A pallet truck's 190 kg battery rolls out sideways, toward +y, on four rollers. This part closes the bay beneath it and keeps the battery from rolling out by itself. Sizes are in mm: x along the truck, y across from its centre, z above the ground.

- Bay: steel walls at x = 215 and x = 454; side plates' inner faces at y = -380 and 380.
- Rollers: 40 in diameter, from x = 234 to 440, axles at z = 165 and y = -300, -100, 100 and 300.
- Battery: underside at z = 185. A lip at its +y end has its underside at z = 183, and clearance holes for M8 at x = 270 and 410, y = 360.
- Side force on the battery: 0.5 g, or 930 N.
- Keep at least 30 free along the -y side plate for leads and air.
- 200 a year.

The rollers carry the weight, so this plate only has to hold the lip and close the bay. I cut it by laser from 8 mm S355, a grade that welds straight to both walls and to the +y side plate.

Its top is at z = 183, level with the lip's underside and 2 below the battery, so only the lip slides on it as the battery comes out. At 8 mm the plate takes M8 threads right through. The two screws share 930 N, a light load for them.

Each roller comes up through a slot of 215 x 40. At the plate's underside the roller is still 34.6 wide, so 2.7 stays free on each side. Lengthwise there are 6 and 3 at its ends. The slots' corners have a radius of 3.

On the -y side the plate stops at y = -345. That leaves 35 for leads and air.

The part in CadQuery (millimetres):

```python
"""Battery floor."""

import cadquery as cq

HALF = 390
SIDE_T = 10
INSIDE = HALF - SIDE_T
FRONT_WALL_X = (203, 215)
BULKHEAD_X = (454, 464)
BATTERY_X = (231, 440)
BATTERY_HALF = 340
BATTERY_SCREWS, FLOOR_Z = [(x, 360) for x in (270, 410)], (175, 183)
BED_D = 40
BED_Y = (-300, -100, 100, 300)

thickness = FLOOR_Z[1] - FLOOR_Z[0]
bed_x = sum(BATTERY_X) / 2
bed_length = BATTERY_X[1] - BATTERY_X[0] + 6

beds = (
    cq.Workplane("XY", origin=(0, 0, FLOOR_Z[0]))
    .pushPoints([(bed_x, y) for y in BED_Y])
    .rect(bed_length, BED_D)
    .extrude(thickness)
    .edges("|Z")
    .fillet(3)
)

floor = (
    cq.Workplane("XY", origin=(FRONT_WALL_X[1], -BATTERY_HALF - 5, FLOOR_Z[0]))
    .box(BULKHEAD_X[0] - FRONT_WALL_X[1], INSIDE + BATTERY_HALF + 5, thickness, centered=False)
    .cut(beds)
    .faces(">Z")
    .workplane(origin=(0, 0, 0))
    .pushPoints(BATTERY_SCREWS)
    .hole(8)
)

result = floor
```
